This piece sits between a track's tension screw and its recoil spring. Datum is the spring's front end; sizes run aft.

- Spring: 60 outside, 12 mm wire, 146 long as fitted, 164 free. It gives 4.9 kN fitted and 10.4 kN after 20 mm of recoil, where the piece must stop solidly.
- Stop: a fixed sleeve, 34 in diameter, with its nose at 86. A 20.5 hole leads through its 10 mm lip; behind that it is bored 25.
- Tension screw: M20, from the front. It sets the track over 38 mm and needs at least 23 mm of thread. A locknut closes on the piece's front face.

A fitter turns the piece with an open spanner to tension the track. With the idler out, the spring must stay captive and compressed, and one M12 screw and washer from behind should be able to draw it in. Wet surroundings; 50 a year.

Every working face is round about one axis, so it is turned from C45 bar; only the 30 mm hexagon is milled. Zinc plating keeps the thread turning.

The spring pushes on a 58 mm flange, 6 thick. Behind it a 34 mm body guides the coils, with 1 mm to their bore all round. The body is 66 long: its shoulder meets the stop's nose at 86 after exactly 20 mm.

From there a 20 mm stem passes through the stop's lip and ends level with its back, at 96. A washer on an M12 screw bears on the lip there and holds the preload. The stem around that thread has about 200 mm², so 4.9 kN makes 24 MPa.

The M20 thread is 64 deep, for 23 mm of grip plus 38 of adjustment. The hexagon stands 12 mm clear of the flange for the spanner.

CAD program (CadQuery, mm):

```python
"""Spring guide."""

import math
import cadquery as cq

PITCH = {5: 0.8, 6: 1, 8: 1.25, 10: 1.5, 12: 1.75, 16: 2, 20: 2.5, 48: 1.5, 50: 1.5}
TAP_DRILL = {5: 4.2, 6: 5, 8: 6.8, 10: 8.5, 12: 10.2, 16: 14, 20: 17.5}
FLATS = {6: 10, 8: 13, 10: 16, 12: 18, 16: 24, 20: 30}
RECOIL = 20
SPRING_D = 60
SPRING_SEAT = 6
GUIDE_D, GUIDE_L, GUIDE_HEAD, GUIDE_THREAD, STEM_D, STEM_THREAD = 34, 66, 18, 64, 20, 36
STOP_LIP = 10
STEM_END = GUIDE_L + RECOIL + STOP_LIP


def tan(degrees):
    return math.tan(math.radians(degrees))


def revolved(*corners):
    """A round piece about Z from half its section (r, z)."""
    return cq.Workplane("XZ").polyline(corners).close().revolve(360, (0, 0, 0), (0, 1, 0))


def drilled_depth(d, depth):
    return depth + math.ceil(3 * PITCH[d])


def tapped_hole(d, depth):
    """A blind tapped hole down from z = 0, with its tap drill's point."""
    r, end = TAP_DRILL[d] / 2, drilled_depth(d, depth)
    return revolved((0, 0), (d / 2, 0), (d / 2, -depth), (r, -depth), (r, -end), (0, -end - r / tan(59)))


def spring_guide_profile():
    """From the spring's seat over the shoulder that ends the recoil to the tip of the stem."""
    r, stem = GUIDE_D / 2, STEM_D / 2
    return [(SPRING_D / 2 - 1, 0), (r, 0), (r, GUIDE_L - 1), (r - 1, GUIDE_L), (stem, GUIDE_L), (stem, STEM_END - 1), (stem - 1, STEM_END)]


seat = SPRING_D / 2 - 1
guide = revolved((0, -SPRING_SEAT), (seat, -SPRING_SEAT), *spring_guide_profile(), (0, STEM_END))
head = cq.Workplane("XY").polygon(6, FLATS[20] / math.cos(math.radians(30))).extrude(-GUIDE_HEAD)
head_thread = tapped_hole(20, GUIDE_THREAD).rotate((0, 0, 0), (1, 0, 0), 180).translate((0, 0, -GUIDE_HEAD))
stem_thread = tapped_hole(12, STEM_THREAD).translate((0, 0, STEM_END))

result = guide.union(head).cut(head_thread).cut(stem_thread)
```
